A 500 kg vacuum lifter hangs from the crane by this one piece: 6.1 kN in work, and no permanent set at twice that. The hook needs an opening at least 65 mm wide and 110 mm high, wholly above the housing's roof.

Heights here are from the roof's outer face. The load goes into two upright side plates, 9.53 mm thick and 353 mm apart inside, centred 36 mm below the roof. The roof leaves a gap of 254 x 18 mm for the piece; a frame under it, down to 6.9 mm below, leaves only 252.4 x 16.3 mm and is closed elsewhere. Inside the housing the piece also carries a rail for electrical gear by M5 screws 100 mm either side of the middle, 122 mm down, and an M5 earth screw 130 mm to one side, 40 mm down. 200 a year.

One flat plate can be hook eye, cross-beam and rail carrier, so it is laser-cut from 15.88 mm S355 and needs only three M5 threads.

The slot is 76 x 127 mm with round ends and starts 6.5 mm above the roof. Over it the crown is 28.5 mm deep; taken as a free beam it sees 6,100 x 98 / 4 / 2,150 = 70 MPa. The flanks spread at 24° and run into the body with 25 mm fillets, where the load turns sideways.

Below the slot the body is 68.5 mm deep. As a beam between the side plates it sees at most 6,100 x 362 / 4 / 12,400 = 45 MPa. Its ends are tenons, 36 mm high, that pass through the side plates, so the load rests on steel edges and not only on welds. Two ears, 30 mm wide, reach down to the rail's screws, which saves separate brackets.

The model, in OpenSCAD:

```openscad
// Lifting eye. Lies flat, its y the height over the floor. Under the covers it spans the side plates.

$fn = 180;

SIDE_T = 9.53;
INSIDE = 176.5;
SIDE_TOP = 766;
OUTSIDE = INSIDE + SIDE_T;
EYE_T = 15.88;
EYE_TOP = 924;
EYE_R = 56;
EYE_FLANK = 24;
EYE_FILLET = 25;
EYE_BOTTOM = 700;
EYE_SLOT_W = 76;
EYE_SLOT_L = 127;
EYE_SLOT_Z = 832;
EYE_FOOT = 126;
// two ears under the eye carry the rail
EAR_X = 100;
EAR_W = 30;
EAR_BOTTOM = 622;
EAR_R = 8;
TENON_W = 36;
EYE_TENON_Z = 726;
COVER_T = 1.9;
COVER_IN = 4;
ROOF = SIDE_TOP - COVER_IN;
FRAME_T = 3.04;
SEAL_SQUEEZED = 2;
FRAME_IN = COVER_T + SEAL_SQUEEZED;
RAIL_Z = 640;
FRAME_EARTH = [-130, 722];
EYE_TAPS = [[-EAR_X, RAIL_Z], [EAR_X, RAIL_Z], FRAME_EARTH];
TAP_R = 2.5;

crown = [EYE_R * cos(EYE_FLANK), EYE_TOP - EYE_R + EYE_R * sin(EYE_FLANK)];
root = [crown[0] + (crown[1] - ROOF) * tan(EYE_FLANK), ROOF];
shoulder = ROOF - FRAME_IN - FRAME_T;

// fills the inner corners with radius r
module fillet_inner(r) {
    offset(r = -r) offset(delta = r) children();
}

module head() {
    fillet_inner(EYE_FILLET)
        polygon(concat(
            [for (i = [0:66])
                let (a = EYE_FLANK + i * (180 - 2 * EYE_FLANK) / 66)
                [EYE_R * cos(a), EYE_TOP - EYE_R + EYE_R * sin(a)]],
            [
                [-root[0], ROOF],
                [-EYE_FOOT, ROOF],
                [-EYE_FOOT, EYE_TENON_Z],
                [EYE_FOOT, EYE_TENON_Z],
                [EYE_FOOT, ROOF],
                root
            ]
        ));
}

module ear() {
    offset(r = EAR_R) offset(delta = -EAR_R)
        translate([-EAR_W / 2, EAR_BOTTOM])
            square([EAR_W, EYE_TENON_Z - EAR_BOTTOM]);
}

module body() {
    fillet_inner(EAR_R) {
        translate([-INSIDE, EYE_BOTTOM])
            square([2 * INSIDE, shoulder - EYE_BOTTOM]);
        for (s = [-1, 1])
            translate([s * EAR_X, 0]) ear();
    }
}

module slot() {
    hull()
        for (s = [-1, 1])
            translate([0, EYE_SLOT_Z + s * (EYE_SLOT_L - EYE_SLOT_W) / 2])
                circle(d = EYE_SLOT_W);
}

linear_extrude(height = EYE_T)
    difference() {
        union() {
            head();
            body();
            translate([0, EYE_TENON_Z])
                square([2 * OUTSIDE, TENON_W], center = true);
        }
        slot();
        for (p = EYE_TAPS)
            translate(p) circle(r = TAP_R);
    }
```
